- Supports a seated child's calves and feet; it hangs from the front of a high chair's seat.
- Datum: knee axis at mid-width.
- Seat: side walls 139 each way; 8 mm rivets on the knee axis. Its nose slopes back under the knee, to 51 below and 12 behind the axis, then to 78 below and 29 behind.
- Positions: 8°, 43° and 78° forward of vertical, locked on both sides.
- Locks: a blade on each side of the seat, 18 long and 4 thick, points at the knee. Its middle is 45 from the axis, 54° below horizontal toward the rear. It withdraws 5 inward.
- Calf cushion: 268 wide, ending 109 below the knee, held by two 20 mm elastic tabs, 56 each side and 85 down.
- Feet: a ledge at least 220 wide and 40 deep, about 165 down.
- Load: 200 N on the ledge, in any position.
- No reachable gaps of 7 to 12 mm.
- 40,000 a year.

Raised to 78°, the ledge's load acts about 173 mm ahead of the knee. Shared by two sides at 45 mm radius, 200 × 173 / 45 / 2 = 385 N reaches each blade. The cheeks beside the seat are therefore nominally 4 mm thick, which draft brings down to between 3.2 and 3.7 mm at the slots, and each has three slots 35° apart. At 4.4 mm wide they suit the blade and admit no finger.

Calf plate, cheeks and ledge are one PP moulding with 3 mm walls. Its back is open and ribbed, and two slides form the slots and rivet holes.

The ledge is nominally 250 mm wide and reaches out 50 mm, with its top sloped by 15° and its front edge curved. The upper corners of the calf plate are cut back to let in the anvil that sets the knee rivets.

The weak spot is local pressure at the slots, estimated at 29 to 33 MPa, which is near PP's yield. It must be tested.

The part in CadQuery (millimetres):

```python
"""Leg rest, drawn lying on its back: X along the knee axis, Y up the rest, Z out of its front."""

from math import asin, cos, hypot, radians, sin, sqrt, tan
import cadquery as cq

DRAFT = 0.6
WALL = 3
RIB = 2
BLADE = (22, 40, 4)
KNEE_R = 9
KNEE_RIVET = 8
ANVIL = 30
REST_LEAN, REST_STEP, REST_STEPS, REST_LOCK_R, REST_LOCK_ANGLE = 8, 35, 3, 45, 36
REST_HALF, REST_TOP, REST_LENGTH, REST_FACE, REST_BACK, CHEEK = 143.4, 10, 199, 6, -31, 4
LEDGE_HALF, LEDGE_THICK, LEDGE_REACH, LEDGE_SLOPE = 125, 34, 50, 15
SKIN = 1.5
HEM = 8
TAB_WINDOW = (18, 22)
TAB_NECK = 6
TAB_HEAD = 14
TAB_DROP = 9
FLAP_TABS = ((56, -85),)
PAD_HALF = 134
FLAP_TOP = 8
FLAP_BOTTOM = -109
FLAP_CORNER = 45
SLOPE = tan(radians(DRAFT))
REST_SWING = (REST_STEPS - 1) * REST_STEP
CHEEK_X, REST_SHOULDER = REST_HALF - CHEEK, REST_FACE - HEM + 0.9


def level(z, y=0):
    return cq.Workplane("XY", origin=(0, y, z))


def polar(radius, angle):
    return radius * cos(radians(angle)), radius * sin(radians(angle))


def span(x0, x1, y0, y1):
    """The corners of a rectangle."""
    return (x0, y0), (x1, y0), (x1, y1), (x0, y1)


def across(*right):
    """The corners of an outline that is symmetric about Y, from those on its right."""
    return *right, *((-x, y) for x, y in reversed(right))


def tab_fixings(shell, spots, face):
    """The shell with a window for each tab of the pad, and a T behind it that takes the tab's buttonhole."""
    width, height = TAB_WINDOW
    spread = 2 * WALL * tan(radians(2))
    for x, y in spots:
        for s in (-1, 1):
            window = (
                cq.Workplane("XY", origin=(s * (x - width / 2), y, face - WALL))
                .rect(width + spread, height + spread)
                .extrude(WALL, taper=2)
            )
            shell = shell.cut(window)
            for dx, size in ((1, (WALL, TAB_NECK, TAB_DROP)), (-3, (6, TAB_NECK, WALL)), (-7.5, (WALL, TAB_HEAD, WALL))):
                shell = shell.union(
                    cq.Workplane("XY", origin=(s * (x + dx), y, face - TAB_DROP))
                    .box(*size, centered=(True, True, False))
                )
    return shell


def flap_outline(inset):
    corners = span(inset - PAD_HALF, PAD_HALF - inset, FLAP_BOTTOM + inset, FLAP_TOP - inset)
    return cq.Sketch().polygon([*corners, corners[0]]).vertices("<Y").fillet(FLAP_CORNER - inset)


def rest_outline(inset):
    """The leg rest's frame, without its window."""
    drop, lean = REST_LENGTH - 70, REST_HALF - LEDGE_HALF + 1
    radius = (drop**2 + lean**2) / (2 * lean)
    centre = REST_HALF - radius
    radius, drop = radius - inset, drop - inset
    side, foot, bottom = REST_HALF - inset, centre + sqrt(radius**2 - drop**2), inset - REST_LENGTH
    half_turn = asin(drop / radius) / 2
    mid_x, mid_y = centre + radius * cos(half_turn), -70 - radius * sin(half_turn)
    wire = (
        cq.Workplane("XY")
        .moveTo(-side, -REST_TOP - inset)
        .lineTo(-side, -70)
        .threePointArc((-mid_x, mid_y), (-foot, bottom))
        .lineTo(foot, bottom)
        .threePointArc((mid_x, mid_y), (side, -70))
        .lineTo(side, -REST_TOP - inset)
        .close()
        .val()
    )
    return cq.Sketch().face(wire).vertices("<Y").fillet(7 - inset)


def rest_window(grow):
    """The window of the leg rest's frame, larger by grow on every side."""
    low, high = LEDGE_THICK - REST_LENGTH, FLAP_BOTTOM - 1
    lean = (114 - 109) / (high - low)
    aside = grow * hypot(1, lean)
    corners = across(
        (109 - grow * lean + aside, low - grow),
        (114 + grow * lean + aside, high + grow),
    )
    return cq.Sketch().polygon([*corners, corners[0]]).vertices(">Y").fillet(12 + grow)


def rest_side_holes():
    return (
        cq.Workplane("YZ", origin=(CHEEK_X - 0.5, 0, 0))
        .circle(KNEE_RIVET / 2 + 0.1)
        .polarArray(REST_LOCK_R, 180 + REST_LEAN + REST_LOCK_ANGLE, REST_SWING, REST_STEPS)
        .rect(BLADE[1] - BLADE[0] + 0.8, BLADE[2] + 0.4)
        .extrude(50)
    )


shoulder, first = REST_SHOULDER, 180 + REST_LEAN + REST_LOCK_ANGLE
reach, ledge = REST_LOCK_R + 14, LEDGE_THICK - REST_LENGTH


def rest_block(inset):
    """The leg rest's outside, or with an inset the hollow in it."""
    height = shoulder - inset - REST_BACK
    block = level(REST_BACK).placeSketch(rest_outline(inset)).extrude(height, taper=DRAFT)
    if inset:
        block = block.intersect(
            level(REST_BACK).rect(2 * (CHEEK_X + 0.3), 3 * REST_LENGTH).extrude(height, taper=DRAFT)
        )
    block = block.cut(
        level(shoulder - inset).placeSketch(rest_window(inset + height * SLOPE)).extrude(-height, taper=DRAFT)
    )

    # the calf plate
    block = block.union(
        level(shoulder - inset).placeSketch(flap_outline(SKIN + inset)).extrude(REST_FACE - shoulder, taper=DRAFT)
    )

    # foot ledge
    base = (
        cq.Sketch()
        .rect(2 * (LEDGE_HALF - 1.5 - inset), LEDGE_THICK - 0.7 - 2 * inset)
        .vertices()
        .fillet(7 - inset)
    )
    low, high = REST_BACK, shoulder + LEDGE_REACH + 10
    lean = tan(radians(LEDGE_SLOPE))
    slope = (
        cq.Workplane("YZ")
        .polyline([
            (-REST_LENGTH - 10, low),
            (ledge - inset - (low - shoulder) * lean, low),
            (ledge - inset - (high - shoulder) * lean, high),
            (-REST_LENGTH - 10, high),
        ])
        .close()
        .extrude(REST_HALF, both=True)
    )
    arch = (
        cq.Workplane("XZ", origin=(0, 0, shoulder - 2))
        .ellipse(LEDGE_HALF + 12 - inset, LEDGE_REACH + 2 - inset)
        .extrude(REST_LENGTH)
    )
    block = block.union(
        level(shoulder - inset - 0.01, ledge - LEDGE_THICK / 2)
        .placeSketch(base)
        .extrude(LEDGE_REACH + 1, taper=DRAFT)
        .intersect(slope)
        .intersect(arch)
    )

    if inset:  # ribs
        block = block.cut(
            level(shoulder + LEDGE_REACH)
            .rarray(64, 1, 4, 1)
            .rect(RIB + 1, 3 * REST_LENGTH)
            .extrude(REST_BACK - shoulder - LEDGE_REACH, taper=DRAFT)
        )
    return block


rest = rest_block(0).cut(rest_block(WALL))

# room for the seat's nose
rest = rest.cut(
    cq.Workplane("YZ")
    .polyline([(0, shoulder - WALL), (-58, shoulder - WALL), (-66, REST_BACK), (0, REST_BACK)])
    .close()
    .extrude(CHEEK_X + 0.5, both=True)
)

# room for the anvil that sets the knee rivets
rest = rest.cut(
    level(REST_FACE, (FLAP_TOP - REST_TOP - 0.6) / 2)
    .pushPoints([(ANVIL / 2 - PAD_HALF, 0), (PAD_HALF - ANVIL / 2, 0)])
    .rect(ANVIL, FLAP_TOP + REST_TOP + 0.6)
    .extrude(shoulder - WALL - REST_FACE, taper=DRAFT)
)

# cheeks
section = [
    (CHEEK_X, shoulder - RIB),
    (CHEEK_X + 0.6, -reach - 1),
    (REST_HALF - 0.4, -reach - 1),
    (REST_HALF, REST_BACK),
    (REST_HALF - (KNEE_R + 1 - REST_BACK) * SLOPE, KNEE_R + 1),
    (CHEEK_X + 0.15, KNEE_R + 1),
]
profile = (
    cq.Workplane("YZ")
    .moveTo(*polar(reach, first - 8))
    .lineTo(-69, REST_BACK)
    .lineTo(-69, shoulder - 1)
    .lineTo(-50, shoulder - 1)
    .lineTo(*polar(KNEE_R - 0.1, 100))
    .lineTo(KNEE_R - 0.1, 0)
    .lineTo(*polar(reach, first + REST_SWING + 12))
    .threePointArc(polar(reach, first + REST_SWING / 2 + 2), polar(reach, first - 8))
    .close()
    .extrude(REST_HALF, both=True)
    .union(cq.Workplane("YZ").circle(KNEE_R).extrude(REST_HALF, both=True))
)
cheeks = (
    cq.Workplane("XZ")
    .polyline(section)
    .close()
    .polyline([(-x, z) for x, z in section])
    .close()
    .extrude(2 * reach, both=True)
    .intersect(profile)
)
rest = rest.union(cheeks)

rest = rest.cut(rest_side_holes()).cut(rest_side_holes().mirror("YZ"))

result = tab_fixings(rest, FLAP_TABS, REST_FACE)
```
